Two go with each steering wheel lock, so 200,000 a year.

- Datum: the plug's face and axis. The keyway is a cross of 1.4 mm slots, 2.6 mm in radius; the one at 0° reaches 3 mm. A 4.4 mm counterbore, 2 mm deep, is the stop.
- The key must go home one way round only.
- Pins, 1.9 mm with 0.6 mm tips, wait about 1.2 mm from the axis. With the key home, their outer ends must be 3.875 mm from it.
- Pin lengths: short 1.475, middle 1.875, long 2.275 mm. They change from lock to lock.
- This lock: 0°, long at 5 mm deep and short at 8.5; 90°, short at 7 and long at 10.5; 180°, long at 5 and middle at 8.5; 270°, short at 7 and middle at 10.5.
- Torque: 1 N m, by finger and thumb.
- A split ring, 2.04 mm thick and 1.4 mm wide, passes through it.

Each cut's floor lies at 3.875 mm less the pin's length: 2.4, 2.0 or 1.6 mm from the axis. With fins of 2.5 mm radius, the cuts are 0.1, 0.5 and 0.9 mm deep.

I die cast one zinc blank for all locks, parted through the bow, then mill the cuts to each code and nickel plate it. The floors are 1.2 mm wide, so the pins' tips have room, and 35° flanks lift the pins as the key slides.

The blade is 13.5 mm long, past the last pin, and its point narrows to 0.8 mm radius to get under the waiting pins. A 4.2 mm core ends 2 mm inside the plug as the shoulder. Beside it one fin reaches 2.9 mm and fits only the 0° slot.

The 4.2 mm neck sees 1 N m / 14.5 mm³ = 69 MPa in shear; the thinner fins still need a torque test. The oval bow, 17 × 21 × 2.2 mm, is stippled for grip, with a 6.5 × 5 mm eye for the ring.

The part in CadQuery (millimetres):

```python
"""Key."""

from math import hypot, radians, sqrt, tan
import cadquery as cq

CHAMBER_DEPTHS = (5, 8.5), (7, 10.5)  # opposite rows are alike, so the key comes out at 0 and 180 degrees, and only there
CUTS = {1: 0.1, 2: 0.5, 3: 0.9}  # by the code's digit, which also picks the short, middle or long pin
KEY_CODE = (3, 1, 1, 3, 3, 2, 1, 2)  # of the lock that is drawn; each lock is cut and pinned to the next code in the code book
CHAMBERS = [(90 * fin, depth) for fin in range(4) for depth in CHAMBER_DEPTHS[fin % 2]]  # angle, depth
FIN_T = 1.2
FIN_R = 2.5  # on the blade
SHANK_R = 2.9
FIN_ROOT = 0.3
CORE_D = 4.2
CORE_L = 2  # the core runs this far into the plug and ends in the shoulder; one tall fin beside it lets the key in one way round
BLADE_L = 13.5
POINT_L, POINT_R = 2, 0.8
CUT_FLAT = 1.2
CUT_FLANK = 35
SHANK_L = 10
BOW_Z = 24.5
BOW_W, BOW_H, BOW_T = 17, 21, 2.2
EYE_Z = 29.5
EYE_W, EYE_H = 6.5, 5
PANEL_Z = 21.5
PANEL_W, PANEL_H, PANEL_DEPTH = 10, 8, 0.2
STIPPLE, STIPPLE_PITCH, STIPPLE_DEPTH = 0.6, 1.2, 0.1


def cross(radius, tall, thick, length):
    """Four fins, of which the one along x reaches to tall."""
    fins = cq.Workplane("XY").rect(thick, 2 * radius).extrude(length)
    return fins.union(cq.Workplane("XY").center((tall - radius) / 2, 0).rect(tall + radius, thick).extrude(length))


def key_section(radius, tall, core, length):
    section = cross(radius, tall, FIN_T, length)
    if core:
        return section.union(cq.Workplane("XY").circle(CORE_D / 2).extrude(length))
    reach = abs(length)
    roots = cq.selectors.BoxSelector((-FIN_T, -FIN_T, -reach), (FIN_T, FIN_T, reach))
    return section.edges("|Z").edges(roots).fillet(FIN_ROOT)


def stipple_places():
    """A diagonal grid on the bow, clear of its rim, panel, eye and neck."""
    def inside(x, z, middle, width, height):
        return hypot(2 * x / width, 2 * (z - middle) / height) < 1

    step = STIPPLE_PITCH / sqrt(2)
    grid = [(step * (i - k), step * (i + k) + BOW_Z) for i in range(-8, 9) for k in range(-8, 9)]
    clear = [(PANEL_Z, PANEL_W + 1.4, PANEL_H + 1.4), (EYE_Z, EYE_W + 2.4, EYE_H + 2.4), (BOW_Z - BOW_H / 2, CORE_D + 1.4, 9)]
    return [(x, z) for x, z in grid if inside(x, z, BOW_Z, BOW_W - 2, BOW_H - 2) and not any(inside(x, z, *patch) for patch in clear)]


def make_key_blank():
    """The cylinder's face lies on z = 0, the bow in the XZ plane."""
    blank = (
        key_section(FIN_R, FIN_R, False, -BLADE_L)
        .union(key_section(FIN_R, SHANK_R, True, -CORE_L))
        .union(key_section(SHANK_R, SHANK_R, True, SHANK_L))
    )
    point = (  # the point that lifts the pins
        cq.Workplane("XZ")
        .polyline([
            (POINT_R, -BLADE_L),
            (2 * FIN_R - POINT_R, -BLADE_L),
            (2 * FIN_R - POINT_R, 2 * POINT_L - BLADE_L),
        ])
        .close()
        .revolve(360, (0, 0, 0), (0, 1, 0))
    )
    blank = blank.cut(point)

    bow = (
        cq.Workplane("XZ")
        .moveTo(0, BOW_Z).ellipse(BOW_W / 2, BOW_H / 2)
        .moveTo(0, EYE_Z).slot2D(EYE_W, EYE_H)
        .extrude(BOW_T / 2, both=True)
        .faces("|Y").edges().fillet(0.5)
    )
    for y in (-BOW_T / 2, BOW_T / 2):
        panel = (
            cq.Workplane("XZ", origin=(0, y, PANEL_Z))
            .ellipse(PANEL_W / 2, PANEL_H / 2)
            .extrude(PANEL_DEPTH, both=True)
        )
        stipple = (  # stipple, for grip
            cq.Workplane("XZ", origin=(0, y, 0))
            .pushPoints(stipple_places())
            .polygon(4, STIPPLE * sqrt(2))
            .extrude(STIPPLE_DEPTH, both=True)
        )
        bow = bow.cut(panel).cut(stipple)

    rim = BOW_Z - BOW_H / 2
    neck = (  # the neck, which runs out into the bow
        cq.Workplane("XZ")
        .polyline([(0, SHANK_L), (CORE_D / 2, SHANK_L), (CORE_D / 2, rim + 1.5), (0, rim + 4)])
        .close()
        .revolve(360, (0, 0, 0), (0, 1, 0))
    )
    return blank.union(bow).union(neck)


def key_cut(cut):
    """Corners (radius, length from its middle) of one cut, from 1 mm outside the fin and back."""
    mouth = CUT_FLAT / 2 + (cut + 1) / tan(radians(CUT_FLANK))
    return [(FIN_R + 1, mouth), (FIN_R - cut, CUT_FLAT / 2), (FIN_R - cut, -CUT_FLAT / 2), (FIN_R + 1, -mouth)]


key = make_key_blank()
for (angle, depth), digit in zip(CHAMBERS, KEY_CODE):
    notch = (
        cq.Workplane("XZ", origin=(0, 0, -depth))
        .polyline(key_cut(CUTS[digit]))
        .close()
        .extrude(FIN_T, both=True)
        .rotate((0, 0, 0), (0, 0, 1), angle)
    )
    key = key.cut(notch)

result = key
```
